Please design the back plate of the box spine in a grab shell. It closes the box between two 10 mm side plates, whose inner faces are 220 mm apart and whose edges will be cut to follow your curve.

Take the end of the 10 mm wear plate below as datum. Your outer face starts flush with it and in line with it. It must finish 1,540 mm further along that line and 909 mm toward the arm, turned through 84 degrees, because a tie rod enters the box beyond that point.

When a tip catches, the box bends with 88 kN·m where it is 144 mm deep. An 8 mm belly plate faces yours there. The spine must take no permanent set. It works outdoors in salt air, and our shop curves plate one way only. We need 120 a year.

The two ends and their directions leave one simple curve: a straight of 531 mm, then a single arc of 1,015 mm outside radius through 84 degrees. That is one pass in the rolls from a laser-cut rectangle, with no joint along the curve.

Thickness follows from the bending. With a 6 mm back, the box's modulus at that side is about 250 cm³, and 88 kN·m gives 350 MPa, right at the yield of S355. At 10 mm the back falls to about 260 MPa and the belly becomes the higher side, at about 290. It also matches the wear plate below, so the butt weld has no step.

I make it 220 mm wide, to sit between the side plates. Their edges then stand flush with its outer face, so the long seams can be reached from outside, but square edges would close them and leave a weld no groove. So the plate's long edges have a 6 mm bevel at 45 degrees on the outer side, cut before the plate is rolled. The lower end has the same bevel. Its butt weld carries the back's whole bending stress, so it must go right through: the root is ground out and welded from inside before the second side plate goes on. Paint goes on with the whole shell.

CAD program (CadQuery, mm):

```python
"""Spine back, drawn in place on the open shell: the origin is on the shell's hinge axis, Z is up and Y runs across the box.

The brief's datum, the outer edge of the wear plate's end, is at X 2775, Z -411; the plate starts 0.1 beyond it and rises at 84 degrees from X.
"""

import math
import cadquery as cq


def sin(degrees):
    return math.sin(math.radians(degrees))


def cos(degrees):
    return math.cos(math.radians(degrees))


def tan(degrees):
    return math.tan(math.radians(degrees))


def way(degrees):
    """The unit vector at that angle in a sketch."""
    return cq.Vector(cos(degrees), sin(degrees))


def turned(point, degrees):
    return way(degrees) * point.x + way(degrees + 90) * point.y


def meet(point, heading, other, other_heading):
    """Where two lines of a sketch cross."""
    across = way(other_heading + 90)
    return point + way(heading) * ((other - point).dot(across) / way(heading).dot(across))


HINGE_R = 600  # shell hinges on the block
SHUT_ANGLE = 77.5
BUTT_GAP = 0.1  # where two flat plates butt
HINGE_ABOVE_BOWL = 2845
BOWL_START = cq.Vector(25, 0)
BOWL_SLOPE = 11.5
SKIN_T = 6
SPINE_TOE_LENGTH = 515
TIP_LENGTH = 255
TIP_T = 70
ARM_W = 240
SIDE_T = 10
BACK_T = 10
NOSE_R = 125
BACK_R = 1015
TOP_SLOPE = 36
BACK_SLOPE = 84
BACK_WRAP = 84  # the back ends here, and the pocket for the rod begins
WELD_BEVEL = 6  # at 45 degrees, on the outer side of the long edges and the lower end

HINGE_IN_BOWL = cq.Vector(HINGE_R, HINGE_ABOVE_BOWL)


def on_shell(bowl_point):
    return turned(bowl_point - HINGE_IN_BOWL, SHUT_ANGLE)


TIP_ROOT = BOWL_START + way(BOWL_SLOPE) * TIP_LENGTH + way(BOWL_SLOPE + 90) * SKIN_T  # on the inside of the bowl
SKIN_SLOPE = BOWL_SLOPE + SHUT_ANGLE
SPINE_ROOT = on_shell(TIP_ROOT)
BACK_START = SPINE_ROOT + way(SKIN_SLOPE - 90) * TIP_T  # across the root of the tip
NOSE_TOP = way(TOP_SLOPE + 90) * NOSE_R
BACK_TURN = TOP_SLOPE + 180 - BACK_SLOPE
BACK_CORNER = meet(BACK_START, BACK_SLOPE, NOSE_TOP, TOP_SLOPE)
BACK_RUN = (BACK_CORNER - BACK_START).Length - BACK_R * tan(BACK_TURN / 2)
ARM_INSIDE = ARM_W - 2 * SIDE_T

# The section of the formed plate, upright in XZ
outward = BACK_SLOPE - 90
bend = BACK_START + way(BACK_SLOPE) * BACK_RUN
centre = bend - way(outward) * BACK_R
outer_start = BACK_START + way(BACK_SLOPE) * (SPINE_TOE_LENGTH + BUTT_GAP)
inner_start = outer_start - way(outward) * BACK_T
outer_middle, outer_end = (centre + way(outward + part * BACK_WRAP) * BACK_R for part in (0.5, 1))
inner_bend, inner_middle, inner_end = (
    centre + way(outward + part * BACK_WRAP) * (BACK_R - BACK_T) for part in (0, 0.5, 1)
)

back = (
    cq.Workplane("XZ")
    .moveTo(outer_start.x, outer_start.y)
    .lineTo(bend.x, bend.y)
    .threePointArc((outer_middle.x, outer_middle.y), (outer_end.x, outer_end.y))
    .lineTo(inner_end.x, inner_end.y)
    .threePointArc((inner_middle.x, inner_middle.y), (inner_bend.x, inner_bend.y))
    .lineTo(inner_start.x, inner_start.y)
    .close()
    .extrude(ARM_INSIDE / 2, both=True)
)

straight = back.faces(">X").edges("not >Z")  # all but the line where the arc begins
arcs = back.edges("%CIRCLE").edges(cq.selectors.RadiusNthSelector(-1))
result = back.newObject(straight.vals() + arcs.vals()).chamfer(WELD_BEVEL)
```
